Background: a rubber track runs round each side of a pool cleaner, and idlers on fixed posts shape its path. At two of the eight places a toothed drive belt also passes over the idler.

Requirements, measured from the track's middle plane and the post's axis:
- Turn freely on a plastic post, which its draft widens from 11 to 11.5 mm along the roller, toward the post's root, between shoulders at ±13.8 mm.
- Carry the track's inner face at 13.5 mm radius. The track is 27 mm wide and pulls with about 20 N in each run.
- Keep the track in line by its single row of inner teeth, 3 mm wide and 4 mm high, in the middle.
- Let a belt 8 mm wide pass, centred 8.1 mm to the side, with its tooth tips at 7.6 mm radius. It pulls with 185 N at most, and bends by 14° over the idler.
- Work in water with grit, without grease.
- 160,000 a year.

Two thin discs do the track's work. They stand at 13.5 mm radius on either side of a groove about 4 mm wide, in which the 3 mm track teeth run. The groove is 5.9 mm deep, so 4 mm teeth don't touch its floor.

Outside the discs the roller drops to a plain sleeve of 7.6 mm radius. That is where the belt's teeth ride, and each disc ends 0.25 mm short of the belt's edge at the sleeve, and a little more farther out. One shape thus serves all eight places.

Both runs of the track press with 40 N at most. On an 11 mm post and 27 mm of length that is 0.13 MPa, and a belt under full pull adds about as much, so acetal running in water needs no bearing. The bore widens with the post, from 11.5 to 12 mm, which leaves just under 0.5 mm all along for grit to wash out. The roller goes on the post wide end first; the other way round it jams about 2 mm short of its place.

The groove would lock the part in a mould that opened endwise. The mould therefore parts along the axis, and a slide forms the bore.

The part in FreeCAD (millimetres):

```python
"""Guide roller. z = 0 is the track's middle plane; the bore's wide end, at +z, goes toward the post's root."""

import FreeCAD as App
import Part
from FreeCAD import Vector

track_w = 27
groove_w, disc_t = 4, 1.9
guide_r, guide_sleeve_r, guide_bore = 13.5, 7.6, 11.5

half, gap = track_w / 2, groove_w / 2
profile = [(guide_sleeve_r, gap - 0.15), (guide_r, gap + 0.1), (guide_r, gap + disc_t - 0.3), (guide_sleeve_r, gap + disc_t - 0.05), (guide_sleeve_r, half)]
points = [(r, -z) for r, z in profile[::-1]] + profile + [(guide_bore / 2 + 0.25, half), (guide_bore / 2, -half)]
outline = Part.makePolygon([Vector(r, 0, z) for r, z in points + points[:1]])
roller = Part.Face(outline).revolve(Vector(0, 0, 0), Vector(0, 0, 1), 360)

rims = [e for e in roller.Edges if isinstance(e.Curve, Part.Circle) and abs(e.Curve.Radius - guide_r) < 1e-6]
roller = roller.makeFillet(0.5, rims)

result = roller
Part.show(result)
```
